This nut turns a lead screw's rotation into 157 N of thrust on a slide's table, at up to 30 mm/s in short moves. The greased screw is trapezoidal, 10 × 2 mm, stainless. From the screw's axis, the table's pocket has its floor at 13.8 mm; it is 13 mm long along the screw and 28 mm wide. Four M2.5 screws, 13 mm apart across and 7 along, reach 4.2 mm beyond that floor.

The nut runs in a channel 22 mm wide that leaves 11 mm on the side away from the table. The channel's closed end has corner radii of 4.2 mm and serves as a hard stop: it must be met 8.35 mm from the pocket's centre, with 630 N. At the other end a spring 13.75 mm across presses with 40 N, seated 4.85 mm from that centre. Its far end pushes the nut's other half, the follower, along the same screw to take up play. Yearly need: 300.

Steel sliding on stainless would gall, so the nut is phosphor bronze. Foot and bore are milled from bar in one clamping, which keeps the thread parallel to the table; the thread is then cut with a tap whose pilot runs in the bore.

The block is 20 mm wide and 12.7 mm long. That clears the channel by 1 mm a side and leaves 0.15 mm at each face in the pocket, so the nut can line up with the screw before it is clamped. Nearly six turns carry load on about 165 mm². Payload and spring together press them with 197/165 = 1.2 MPa, a stall with 3.8 MPa.

The stop is a round nose 13.5 mm across and 2 mm long. It lands on the 13.6 mm of flat wall between the channel's corner radii, and keeps the block's own corners off them. At the other end a seat 14 mm wide and 1.5 mm deep centres the spring. The M2.5 threads are 5.2 mm deep, so the screws can't bottom.

CAD program (build123d, mm):

```python
"""Nut body.

z runs along the screw's axis from the nose's end face, with y toward the table; the pocket's centre is at z = 8.35.
Names in _Y and _Z give places in the slide, whose y runs along the screw and whose z points away from the table.
"""

from collections import namedtuple
from math import radians, tan
from build123d import *

Thread = namedtuple("Thread", "name d pitch drill clearance head_d head_h key counterbore")
M2_5 = Thread("M2.5", 2.5, 0.45, 2.05, 2.9, 4.5, 2.5, 2, 5)
MOUTH = 0.2  # chamfer at a tapped hole
LEAD_IN = 0.3  # chamfer at a seat, spigot or dowel hole
TAP_RUNOUT = 3  # pitches drilled beyond a blind thread
HEIGHT = 44.5
MOUNT_Z = 22.2  # the base's mounting face, from the screw's axis
TABLE_Z = MOUNT_Z - HEIGHT
DECK_T = 9.5
CEILING_Z = TABLE_Z + DECK_T
LEAD = 2
ROOT_D = 7.5
ROOT_W = 0.6
FLANK_ANGLE = 15
SCREW_Y = -43
OVERRUN = 0.2  # of a thread's groove, past the crest
NUT_W, NUT_T, NUT_Z, NUT_R = 20, 12.7, 9, 2
NUT_Y, NUT_PATTERN = -8.7, (13, 7)
NUT_BORE_D, NUT_ROOT_D, NUT_MOUTH_D, NUT_PLAY = 8, 10.5, 11, 0.08  # Tr 10 x 2
NUT_TAP = 5.2
POCKET_DEPTH = 1
NUT_FOOT_Z = CEILING_Z - POCKET_DEPTH
NOSE_D, NOSE_L = 13.5, 2
NUT_L, NOSE_Y = NOSE_L + NUT_T, NUT_Y - NUT_T / 2 - NOSE_L
FOLLOWER_GAP = 0.2
SPRING_SEAT_D, SPRING_SEAT = 14, 1.5


def row(count, pitch):
    return [(k - (count - 1) / 2) * pitch for k in range(count)]


def grid(across, along):
    return [(u, v) for v in row(2, along) for u in row(2, across)]


def symmetric(half):
    """A closed outline of (x, z, corner radius) from its right half."""
    return half + [(-x, z, r) for x, z, r in reversed(half)]


NUT_HOLES = [(x, -NUT_FOOT_Z, NUT_Y + y - NOSE_Y) for x, y in grid(*NUT_PATTERN)]
NUT_OUTLINE, FOLLOWER_OUTLINE = [  # in their own x and y, with y toward the table
    symmetric([(NUT_W / 2, -NUT_Z, NUT_R), (NUT_W / 2, -foot, 0)]) for foot in (NUT_FOOT_Z, CEILING_Z + FOLLOWER_GAP)]
REAR = (0, 1, 0)
UP = (0, 0, 1)
DOWN = (0, 0, -1)
STANDING = (Align.CENTER, Align.CENTER, Align.MIN)


def facing(normal, points):
    """Places on a face that looks along normal."""
    return Locations(*[Plane(point, z_dir=normal).location for point in points])


def tapped(thread, depth):
    CounterSinkHole(thread.d / 2, thread.d / 2 + MOUTH, depth, 90)
    Hole(thread.drill / 2, depth + TAP_RUNOUT * thread.pitch)


def seat(d, depth):
    CounterSinkHole(d / 2, d / 2 + LEAD_IN, depth, 90)


def end_sketch(outline, plane=Plane.XZ):
    """An outline with rounded corners, across the screw's axis."""
    with BuildSketch(plane) as section:
        Polygon(*[(x, z) for x, z, _ in outline], align=None)
        for x, z, r in outline:
            if r:
                fillet(section.vertices().sort_by_distance((x, z, 0))[0], r)
    return section.sketch


def half_section(*points):
    """The (radius, z) section of a round piece."""
    with BuildSketch(Plane.XZ) as section:
        Polygon(*points, align=None)
    return section.sketch


def thread_turn(r0, width0, r1, width1):
    """One turn of a trapezoidal groove, which starts on +x at z = 0."""
    section = half_section((r0, -width0 / 2), (r1, -width1 / 2), (r1, width1 / 2), (r0, width0 / 2))
    with BuildPart() as turn:
        with BuildLine() as path:
            Helix(LEAD, LEAD, r0)
        sweep(section, path.line, is_frenet=True)
    return turn.part


def groove_width(r):
    """The width of the lead screw's groove at radius r."""
    return ROOT_W + (2 * r - ROOT_D) * tan(radians(FLANK_ANGLE))


def nut_groove_width(r):
    return LEAD - groove_width(r) + NUT_PLAY


def nut_phase(y):
    """The height at which the groove crosses +x, in a half of the nut that begins at y."""
    # Each half is drawn in the middle of its play, which the spring closes
    return (SCREW_Y - y + LEAD / 2) % LEAD


def nut_groove():
    inside, root = NUT_BORE_D / 2 - OVERRUN, NUT_ROOT_D / 2
    return thread_turn(inside, nut_groove_width(inside), root, nut_groove_width(root))


section, groove = end_sketch(NUT_OUTLINE, Plane.XY.offset(NOSE_L)), nut_groove()
with BuildPart() as nut:
    extrude(section, NUT_T, dir=UP)
    Cylinder(NOSE_D / 2, NOSE_L, align=STANDING)
    with facing(UP, [(0, 0, NUT_L)]):
        seat(SPRING_SEAT_D, SPRING_SEAT)
    with facing(DOWN, [(0, 0, 0)]):
        CounterSinkHole(NUT_BORE_D / 2, NUT_MOUTH_D / 2, NUT_L, 90)
    with facing(REAR, NUT_HOLES):
        tapped(M2_5, NUT_TAP)
    with Locations(*[(0, 0, nut_phase(NOSE_Y) + k * LEAD) for k in range(-2, round(NUT_L / LEAD) + 1)]):
        add(groove, mode=Mode.SUBTRACT)

result = nut.part
```
